Operators of a finishing machine must be able to read its name and ratings on the curved door of its base. The door is painted steel, 9.5 mm thick, with an outside radius of 285.75 mm. It has four 2.5 mm holes for this part, 28° apart round the door and 72.5 mm apart in height. From the centre of that pattern, the door is free for 26° to each side, and another label begins 54 mm above. The base trembles whenever the machine runs, and water with soapy compound splashes on it. One is needed per machine, 40 a year.

A flat plate on a curved door would stand off at its ends and rattle, so this one is rolled to the door. Its inner radius is 285.85 mm, which leaves 0.1 mm for the paint beneath.

I use aluminium 5052-H32, 0.76 mm thick. It doesn't rust at cut edges or holes when splashed, and it rolls easily. The blank is laser-cut, which needs no die for 40 a year, then rolled, drilled, painted and engraved.

The plate covers 30° of the door, about 150 mm, and is 82.5 mm high. That puts the holes 5 mm in from every edge, so the corners are held down, and leaves about 12 mm to the label above. The holes are 3 mm, for grooved pins driven into the door's 2.5 mm holes. The quarter millimetre a side takes up drilling errors, and the pins' heads cover it.

A blank plate would tell operators nothing, so the machine's name and ratings are laser-engraved through a dark paint to the bright aluminium, where splashes can't wash them off. They take four lines: "VIBRATORY FINISHING BOWL", "5 cu ft, empty weight 907 kg", "460 V, 3-phase, 60 Hz, 6.5 A" and "3.7 kW (5 hp)". Capitals and figures are 6 mm high, as reading from 1 m takes at least 5 mm. The name, the longest line, is then about 120 mm long, and fits the plate's 150 mm.

The middle of the rolled plate stands 10 mm above its ends, too far for the laser to stay in focus, so a frame presses it flat while it is engraved. That bends it with about 93 MPa, half of the 193 MPa at which 5052-H32 yields, so it springs back to its curve.

The part in OpenSCAD (millimetres):

```openscad
// Nameplate. The z axis is the axis of the door's curve, and z = 0 is the plate's lower edge.
// The middle of the plate and its holes lies 4.8 degrees from -y, toward -x, at half the plate's height.
// Name and ratings are laser-engraved through the paint of the outer face, and leave the metal's shape as it is.

$fn = 96;

GAUGE_22 = 0.76;
ENAMEL = 0.1;  // room for the paint under what lies on a painted face
BASE_R = 285.75;
BASE_OUT = BASE_R + ENAMEL;
NAMEPLATE_AZ = -4.8;
NAMEPLATE_HALF = 15;
NAMEPLATE_Z = 189;
NAMEPLATE_H = 82.5;
NAMEPLATE_PINS = [
    for (side = [-1, 1], up = [5, NAMEPLATE_H - 5])
        [NAMEPLATE_AZ + side * (NAMEPLATE_HALF - 1), NAMEPLATE_Z + up]
];

// A place on an upright cylinder: z points outward, y upward.
module radial(az, r, z) {
    rotate([0, 0, az]) translate([0, -r, z]) rotate([90, 0, 0]) children();
}

// Part of a ring, between two bearings from -y.
module sector(r0, r1, az0, az1, h) {
    rotate([0, 0, az0 - 90])
        rotate_extrude(angle = az1 - az0, $fn = 720)
            translate([r0, 0]) square([r1 - r0, h]);
}

difference() {
    sector(BASE_OUT, BASE_OUT + GAUGE_22,
           NAMEPLATE_AZ - NAMEPLATE_HALF, NAMEPLATE_AZ + NAMEPLATE_HALF, NAMEPLATE_H);
    for (pin = NAMEPLATE_PINS)
        radial(pin[0], BASE_R, pin[1] - NAMEPLATE_Z)
            cylinder(r = 3 / 2, h = 10, center = true);
}
```
